- Roofs a servo's gear room, holds its output shaft, hangs on a plate. Datum: base centre, x toward output, z up.
- Case below: 59.5 x 29.5, joint z 36.5; lip 1 high, radius 12.92 about x −15.25, to x 9; 0.8 O-ring in a groove in the case, radius 12.92–14.02 about x ±15.25, closed by the cover's flat face; four M2.5 screws on 53.5 x 23.5, in 3.48 sleeves 1.6 proud.
- Plate: face z 40.5; M4 screws on 67.5 x 18.5, or one per end, centred.
- Shaft, x 15.25: bearing 8 x 19 x 6 from z 46, 1,010 N; O-ring 8 x 1 on a 7.95 land, z 52.3–54.5. Arm above z 55.5.
- Bushes pressed at x −0.65 and −14.65: shanks 6.03 and 5.03, 3.5 long, shoulders z 46.5.
- Gears: 24.6 at the shaft to z 41.2; 22.5 at x −0.65 and up to 12.6 at x −14.65, to z 45.9.
- Stop finger: radius 10.85, 4 wide, z 41.2–45.7; stops ±95°, 11.8 N m.
- IP68; 1,500 yearly, little tooling money.

Bearing, bushes and sleeves must keep their places under 1,010 N, so one solid piece holds all their seats. I mill it from 6061-T6: a casting die would not pay at 1,500 a year. The seats of bearing, bushes and sleeves are cut from below in one set-up, which keeps them true to each other. The outside follows from above, then black anodising.

The ceiling steps with the gears: 41.6 over the large one, 46.5 over the others. A rib 9.6 wide carries both bushes. Hollows on either side of it rise to z 51.5 and save about 4.6 g. The bearing bore is 18.99 for a light press. Above it a groove 9.65 across and 1.3 wide holds the O-ring between two walls.

The finger's hollow ends in two flats at 95 degrees. The ears are 4 thick, with open 5 mm holes at the corners and a closed 4.2 mm hole between. The boss ends at z 54.5, 1 mm under the arm.

The model, in build123d:

```python
"""Top cover."""

from math import cos, radians, sin, tan
from build123d import *

LENGTH, WIDTH, CORNER_R = 59.5, 29.5, 0.5
UPPER_SEAM = 36.5
SHOULDER_Z = 52
PLATEAU_Z = 53
BOSS_Z = 54.5
OUTPUT_X = LENGTH / 2 - 14.5
SLOPE, RIM_CHAMFER, CHAMFER, LEAD_IN = 5.4, 0.4, 0.3, 0.3
FOOT_CHAMFER, FOOT_ANGLE, EDGE_BREAK = 0.3, 30, 0.2  # the facet at the slope's foot, and the rim of the closed ear holes
PLATEAU_R, PLATEAU_CORNER_X, PLATEAU_END_X = 13.25, -20.6, -23.6
BOSS_D, SHAFT_HOLE_D = 20.2, 8.3
EAR_SPAN, EAR_Z, EAR_T, EAR_R = 75.5, 40.5, 4, 2
EAR_TOP = EAR_Z + EAR_T
EAR_ROWS, EAR_PITCH, EAR_OPEN_D, EAR_SLOT, EAR_CLOSED_D = 67.5, 18.5, 5, 3, 4.2
EAR_LAND, EAR_RUNOUT_R = 2.1, 1  # the ears' chamfer runs out this far from the body
SCREW_X, SCREW_Y = 53.5, 23.5
SCREW_CLEAR_D = 2.7
COUNTERBORE_D = 4.7
TOP_SEAT_Z = 42.7
SLEEVE_SEAT_D = 3.5
SLEEVE_SEAT_DEPTH = 1.7
ROOM_R = 13
MESH_2 = (0.4, 15, 55, 0.04)
MESH_4 = (0.6, 13, 40, 0.03)


def centres(mesh):
    return mesh[0] * (mesh[1] + mesh[2]) / 2


CENTRE_X = OUTPUT_X - centres(MESH_4)
OUTER_X = CENTRE_X - centres(MESH_2)
CENTRE_BORE_D = 4
OUTER_BORE_D = 3
BUSH_WALL = 1
BUSH_SEAT_DEPTH, REAM_STOCK, REAM_SHORT = 3.7, 0.2, 0.5
RELIEF_D = 17
FINGER_W = 4
STOP_ANGLE = 95
STOP_ROOM_R = 12.6
STOP_CORNER_R = 1.5
BEARING = (8, 11.5, 19, 6)
UPPER_BEARING_Z, RING_RELIEF_H, END_FLOAT = 46, 0.15, 0.1
BEARING_GRIP = 0.01  # the outer ring is pressed in (M6); the inner ring slides on the shaft (g6), so the cover lifts off by hand
BEARING_SEAT_D = BEARING[2] - BEARING_GRIP
COVER_SEAT_TOP = UPPER_BEARING_Z + BEARING[3] + END_FLOAT
GLAND_D = 9.65
GLAND_W = 1.3
GLAND_TOP = 54
LOW_CEILING, HIGH_CEILING, STOP_CEILING, HIGH_ROOM_END_X = 41.6, 46.5, 46, 11.2
FLUTE_X, FLUTE_L, FLUTE_Y, FLUTE_W, FLUTE_CEILING = -7.5, 26, 8.3, 7, 51.5  # hollows beside the rib that carries the bushes
UP = (Align.CENTER, Align.CENTER, Align.MIN)
DOWN = (Align.CENTER, Align.CENTER, Align.MAX)
SCREW_PLACES = [(i * SCREW_X / 2, j * SCREW_Y / 2) for i in (-1, 1) for j in (-1, 1)]
PINS = [(CENTRE_X, CENTRE_BORE_D), (OUTER_X, OUTER_BORE_D)]


def level(z):
    return Plane.XY.offset(z)


def polar(r, angle):
    return r * cos(angle), r * sin(angle)


def oval(r):
    """The case's inner outline: round about the output, and alike at the motor end."""
    with BuildSketch() as sketch:
        SlotCenterToCenter(2 * OUTPUT_X, 2 * r)
    return sketch.sketch


def case_outline():
    with BuildSketch() as sketch:
        RectangleRounded(LENGTH, WIDTH, CORNER_R)
    return sketch.sketch


def plateau_outline():
    with BuildSketch() as sketch:
        with BuildLine():
            Line((PLATEAU_CORNER_X, -PLATEAU_R), (OUTPUT_X, -PLATEAU_R))
            ThreePointArc((OUTPUT_X, -PLATEAU_R), (OUTPUT_X + PLATEAU_R, 0), (OUTPUT_X, PLATEAU_R))
            Line((OUTPUT_X, PLATEAU_R), (PLATEAU_CORNER_X, PLATEAU_R))
            ThreePointArc((PLATEAU_CORNER_X, PLATEAU_R), (PLATEAU_END_X, 0), (PLATEAU_CORNER_X, -PLATEAU_R))
        make_face()
    return sketch.sketch


def ear_outline():
    with BuildSketch() as sketch:
        RectangleRounded(EAR_SPAN, WIDTH, EAR_R)
        with GridLocations(EAR_ROWS, EAR_PITCH, 2, 2):
            Circle(EAR_OPEN_D / 2, mode=Mode.SUBTRACT)
        with GridLocations(EAR_SPAN, EAR_PITCH, 2, 2):
            Rectangle(EAR_SPAN - EAR_ROWS, EAR_SLOT, mode=Mode.SUBTRACT)
    return sketch.sketch


def high_room():
    with BuildSketch() as sketch:
        with Locations((HIGH_ROOM_END_X, 0)):
            SlotOverall(HIGH_ROOM_END_X + OUTPUT_X + ROOM_R, 2 * ROOM_R, align=(Align.MAX, Align.CENTER))
    return sketch.sketch


def flutes():
    with BuildSketch() as sketch:
        with Locations((FLUTE_X, 0)), GridLocations(0, 2 * FLUTE_Y, 1, 2):
            SlotOverall(FLUTE_L, FLUTE_W)
    return sketch.sketch


def stop_room():
    """The stop finger's way; its flanks meet the two flat ends at the stop angle."""
    apex = -FINGER_W / 2 / sin(radians(STOP_ANGLE))
    x, y = polar(WIDTH, radians(STOP_ANGLE))
    with BuildSketch() as sketch:
        with Locations((OUTPUT_X, 0)):
            Circle(STOP_ROOM_R)
            Polygon((apex, 0), (apex + x, -y), (WIDTH, -y), (WIDTH, y), (apex + x, y), align=None, mode=Mode.INTERSECT)
        fillet(sketch.vertices().group_by(Axis.X)[0], STOP_CORNER_R)
    return sketch.sketch


def turned(profile):
    """A solid of revolution about z from (radius, z) corners."""
    with BuildPart() as part:
        with BuildSketch(Plane.XZ):
            Polygon(*profile, align=None)
        revolve(axis=Axis.Z)
    return part.part


def reamed(d, depth):
    """A blind reamed seat down from z = 0, with a lead-in and the flat-drilled end under it."""
    r, pilot_r = d / 2, (d - REAM_STOCK) / 2
    return turned([(0, 0), (0, -depth - REAM_SHORT), (pilot_r, -depth - REAM_SHORT), (pilot_r, -depth),
                   (r, -depth), (r, -LEAD_IN), (r + LEAD_IN, 0)])


def bush_seat_d(bore_d):
    return bore_d + 2 * BUSH_WALL


FLIP = Rot(180, 0, 0)

with BuildPart() as ears:
    with BuildSketch(level(EAR_Z)):
        add(ear_outline())
    extrude(amount=EAR_T)
    chamfer(ears.faces().sort_by(Axis.Z)[-1].edges(), CHAMFER)
    with Locations((0, 0, EAR_Z)), GridLocations(0, WIDTH - 2 * CHAMFER, 1, 2):
        Box(LENGTH + 2 * EAR_LAND, 2 * CHAMFER, EAR_T, align=UP)
    with Locations((0, 0, EAR_TOP)):
        with GridLocations(LENGTH + 2 * EAR_LAND, WIDTH + 2 * (EAR_RUNOUT_R - CHAMFER), 2, 2):
            Cone(0, EAR_RUNOUT_R, EAR_RUNOUT_R, align=DOWN, mode=Mode.SUBTRACT)
        with GridLocations(EAR_ROWS, 0, 2, 1):
            CounterSinkHole(EAR_CLOSED_D / 2, EAR_CLOSED_D / 2 + EDGE_BREAK, counter_sink_angle=90)
bush_seats = [(x, reamed(bush_seat_d(bore_d), BUSH_SEAT_DEPTH)) for x, bore_d in PINS]
sleeve_seat = reamed(SLEEVE_SEAT_D, SLEEVE_SEAT_DEPTH)
seat_r, hole_r, relief_top = BEARING_SEAT_D / 2, SHAFT_HOLE_D / 2, COVER_SEAT_TOP + RING_RELIEF_H
shaft_way = turned([
    (0, LOW_CEILING), (seat_r + LEAD_IN, LOW_CEILING), (seat_r, LOW_CEILING + LEAD_IN), (seat_r, COVER_SEAT_TOP),
    (RELIEF_D / 2, COVER_SEAT_TOP), (RELIEF_D / 2, relief_top), (hole_r, relief_top), (hole_r, GLAND_TOP - GLAND_W),
    (GLAND_D / 2, GLAND_TOP - GLAND_W), (GLAND_D / 2, GLAND_TOP), (hole_r, GLAND_TOP), (hole_r, BOSS_Z), (0, BOSS_Z)])
foot_z = SHOULDER_Z - SLOPE - FOOT_CHAMFER
with BuildPart() as cover:
    # Body, sloped at the motor end
    with BuildSketch(Plane.XZ):
        Polygon((-LENGTH / 2, UPPER_SEAM), (LENGTH / 2, UPPER_SEAM), (LENGTH / 2, SHOULDER_Z),
                (SLOPE - LENGTH / 2, SHOULDER_Z), (-LENGTH / 2, SHOULDER_Z - SLOPE), align=None)
    extrude(amount=WIDTH / 2, both=True)
    rim = cover.edges().filter_by_position(Axis.Z, SHOULDER_Z - SLOPE + 1, SHOULDER_Z)
    chamfer(rim - rim.filter_by(Axis.Y).sort_by(Axis.X)[:1], RIM_CHAMFER)
    with BuildSketch(Plane.XZ), Locations((-LENGTH / 2, foot_z)):
        Polygon((0, 0), (SLOPE * tan(radians(FOOT_ANGLE)), SLOPE), (0, SLOPE), align=None)
    extrude(amount=WIDTH / 2, both=True, mode=Mode.SUBTRACT)
    with BuildSketch(level(UPPER_SEAM)):
        add(case_outline())
    extrude(amount=SHOULDER_Z - UPPER_SEAM, mode=Mode.INTERSECT)
    # Plateau and output boss
    with BuildSketch(level(SHOULDER_Z)):
        add(plateau_outline())
    extrude(amount=PLATEAU_Z - SHOULDER_Z)
    chamfer(cover.faces().sort_by(Axis.Z)[-1].edges(), CHAMFER)
    with Locations((OUTPUT_X, 0, PLATEAU_Z)):
        Cylinder(BOSS_D / 2, BOSS_Z - PLATEAU_Z, align=UP)
    chamfer(cover.faces().sort_by(Axis.Z)[-1].edges(), CHAMFER)
    add(ears.part)
    with Locations(level(SHOULDER_Z)), Locations(*SCREW_PLACES):
        CounterBoreHole(SCREW_CLEAR_D / 2, COUNTERBORE_D / 2, SHOULDER_Z - TOP_SEAT_Z)
    # Gear room, stop room, and the seats of bearing, seal, bushes and sleeves
    for outline, ceiling in ((oval(ROOM_R), LOW_CEILING), (high_room(), HIGH_CEILING),
                             (flutes(), FLUTE_CEILING), (stop_room(), STOP_CEILING)):
        with BuildSketch(level(UPPER_SEAM)):
            add(outline)
        extrude(amount=ceiling - UPPER_SEAM, mode=Mode.SUBTRACT)
    with Locations((OUTPUT_X, 0)):
        add(shaft_way, mode=Mode.SUBTRACT)
    for x, bush_seat in bush_seats:
        with Locations(Pos(x, 0, HIGH_CEILING) * FLIP):
            add(bush_seat, mode=Mode.SUBTRACT)
    with Locations(*[Pos(x, y, UPPER_SEAM) * FLIP for x, y in SCREW_PLACES]):
        add(sleeve_seat, mode=Mode.SUBTRACT)

result = cover.part
```
